- Armoured back of a toy robot's hand, in a contrasting colour. Needed: 100,000 a year.
- Datum: the wrist end of the hand; y runs down toward the fingertips, z across the hand from its seam. Heights are from the palm's back face.
- Palm: a hollow box of two halves that close at z 0. Its back wall is 2 mm thick, runs from y 1 to 26 and is 27 wide.
- Two openings in that wall, at y 10 and 18, each 2.2 along y and z ±3.1. They are cut half and half by the seam. Behind each, 3 mm is free over ±2.8 along y.
- Four fingers leave the palm at y 26; their backs lie 1 mm below the face there, and 1.5 at y 36.
- No working load; a child may pry at its edge.

Since the openings straddle the palm's seam, the plate can be caught as the palm closes, with no cement or screw. Two T-shaped lugs do it. Each neck is 2 mm thick and 6 long; the head behind the wall is 5 wide and 1.5 thick, with 0.2 mm of play. Two lugs 8 mm apart also keep the plate from turning.

The plate runs from y 4 to 35, so it covers the roots of the fingers, whose backs it clears by at least 1 mm. It is 22 wide, narrower than the palm, which leaves a step at the wrist and along both sides, and little edge to pry at there. Its other end stands 9 mm past the palm, and a nail can get under it. The lugs must hold then: a 90 N pull at y 35, with which EN 71-1 tries parts over 6 mm, tips the plate about its wrist end at y 4, and puts at most 90 x 31 / 14 = 199 N on the lug at y 18. That is 17 MPa in its neck and about 35 at the roots of its head, where ABS bears some 40: it holds, with little to spare.

Its outer face rises in flat facets to a 4 mm crest and falls to about 1.3 at the sides. It is moulded in ABS with a flat parting, in line with the seam. I leave it solid, as hollowing its underside would need a slide; the crest may show a slight sink.

The model, in FreeCAD:

```python
"""Hand plate. Two T-shaped lugs are caught between the halves of the palm.
Y runs toward the wrist, so it is the brief's y with its sign turned. The palm's back face lies at X -12, and heights run from it toward -X."""

import FreeCAD as App
import Part
from FreeCAD import Vector

WALL = 2.0
PALM_X = (-12, 10)
PALM_END = -26
PLATE_LUGS = (-10, -18)


def both_sides(half):
    """A symmetric outline from its half at x >= 0."""
    return [*half, *((-x, y) for x, y in reversed(half) if x)]


def prism(points, along):
    """A polygon extruded along a vector."""
    corners = [Vector(*p) for p in points]
    return Part.Face(Part.makePolygon([*corners, corners[0]])).extrude(along)


x, top, end = PALM_X[0] - 0.05, -4, PALM_END - 9

# The section across the plate, for the half at z >= 0
section = [(x, 0), (x - 0.15, 11), (x - 1.3, 11), (x - 3.6, 8), (x - 4, 0)]
half = prism([(u, top + 1, z) for u, z in section], Vector(0, end - top - 2, 0))

# Each end has an upright face and a sloping one, both leaning inward with height
top_end = [(x + 1, top, 0), (x - 1.5, top, 0), (x - 5, top - 15.4, 0), (x - 5, end - 5, 0), (x + 1, end - 5, 0)]
far_end = [(x + 1, end, 0), (x - 1.5, end, 0), (x - 5, end + 2.8, 0), (x - 5, top + 5, 0), (x + 1, top + 5, 0)]
half = half.common(prism(top_end, Vector(0.2, -0.3, 11) * 1.1))
half = half.common(prism(far_end, Vector(0.2, 0.3, 11) * 1.1))

lug = both_sides([(1, -1), (1, WALL + 0.2), (2.5, WALL + 0.2), (2.5, WALL + 1.7)])
lugs = [prism([(x + u, y + v, -3) for v, u in lug], Vector(0, 0, 6)) for y in PLATE_LUGS]

plate = half.fuse(half.mirror(Vector(0, 0, 0), Vector(0, 0, 1))).removeSplitter()
plate = plate.multiFuse(lugs).removeSplitter()

result = plate
Part.show(result)
```
